- Guides and seals a piston rod where it leaves the air cylinder of a clamp.
- Datum: z = 0 at the cap's front face, z toward the pressure side.
- Cap: a 28 mm bore up to z = 19, then 32 mm. A circlip lies behind z = 22.
- In front of the cap there is free space, 34 mm wide and 10 mm deep. A switch flag that moves with the rod comes into it, 12 mm off the rod's axis: with the rod fully back at 8 bar, it reaches z = -4.2.
- Rod: 15.93 mm, hard-chromed, stroke about 45 mm. A slide ahead of it takes the linkage's side load.
- Rod seal: a 16 x 22 x 5 mm U-cup.
- Leakage round the outside must be stopped too.
- 8 bar from the pressure side.
- For a seal change the piece must come out toward +z, with no access from the front.
- 1,000 a year.

Because it has to come out from the pressure side, the gland is a slip fit: 27.97 mm in the 28 mm bore, with an O-ring in a groove round it. A collar of 31.8 mm rests on the cap's step. Pressure pushes it there with 0.8 x π/4 x (28² - 16²) = 330 N, so the circlip only has to hold it against the rod's drag. Two M3 threads in the rear face take screws to draw it by.

The U-cup sits in a 5.5 mm groove near the front. Behind it, 16 mm of bore guides the rod. A nose reaches 3 mm out of the cap into the free space and adds support ahead of the seal. It ends 1.2 mm short of the switch flag, so it can't be made much longer.

Phosphor bronze runs well on chrome with little grease. Seat, bore and both grooves are turned in one chucking, so the seal runs true to the rod.

The model, in CadQuery:

```python
"""Gland."""

import math
import cadquery as cq

LEAD = 0.5  # lead-in of bores, spigots and shaft ends
RUN = 0.03  # running clearance
DRILL = {3: 2.5, 4: 3.3, 5: 4.2, 6: 5, 10: 8.5, 12: 10.2}
END_PLAY = 0.2
RING_W = 2
RING_DEEP = 1.15
GLAND_D, GLAND_NOSE, GLAND_RING_Z = 28, 3, 11  # a slip fit: with its clip out, it is drawn off the rod from the barrel's side
COLLAR_ROOM, COLLAR_Z, COLLAR_T = 32, 19, 3
COLLAR_D, GLAND_TOP = COLLAR_ROOM - END_PLAY, COLLAR_Z + COLLAR_T
DRAW_M, DRAW_THREAD, DRAW_DRILLED, DRAW_HOLES = 3, 5, 6.5, [(-11, 0), (11, 0)]  # threads to draw the gland by
SEAL_D = 22
SEAL_Z = 0
SEAL_ROOM = 5.5
ROD_D = 16


def turned(profile):
    """A solid of revolution about z through (radius, z) points."""
    return cq.Workplane("XZ").polyline(profile).close().revolve(360, (0, 0), (0, 1))


def blind(d, drill, deep, drilled):
    """A tapped or reamed hole from z = 0 downward, which ends in the drill's point."""
    point = drill / 2 / math.tan(math.radians(70))
    return turned([(0, 0), (d / 2, 0), (d / 2, -deep), (drill / 2, -deep), (drill / 2, -drilled), (0, -drilled - point)])


r, bore = (GLAND_D - RUN) / 2, ROD_D / 2
floor, front, back = GLAND_D / 2 - RING_DEEP, GLAND_RING_Z - RING_W / 2, GLAND_RING_Z + RING_W / 2
gland = turned([(bore + LEAD, -GLAND_NOSE), (r - LEAD, -GLAND_NOSE), (r, 2 * LEAD - GLAND_NOSE), (r, front), (floor, front), (floor, back), (r, back),
                (r, COLLAR_Z), (COLLAR_D / 2, COLLAR_Z), (COLLAR_D / 2, GLAND_TOP), (bore + LEAD, GLAND_TOP), (bore, GLAND_TOP - LEAD),
                (bore, SEAL_Z + SEAL_ROOM), (SEAL_D / 2, SEAL_Z + SEAL_ROOM), (SEAL_D / 2, SEAL_Z), (bore, SEAL_Z), (bore, LEAD - GLAND_NOSE)])
for x, y in DRAW_HOLES:
    gland = gland.cut(blind(DRAW_M, DRILL[DRAW_M], DRAW_THREAD, DRAW_DRILLED).translate((x, y, GLAND_TOP)))

result = gland
```
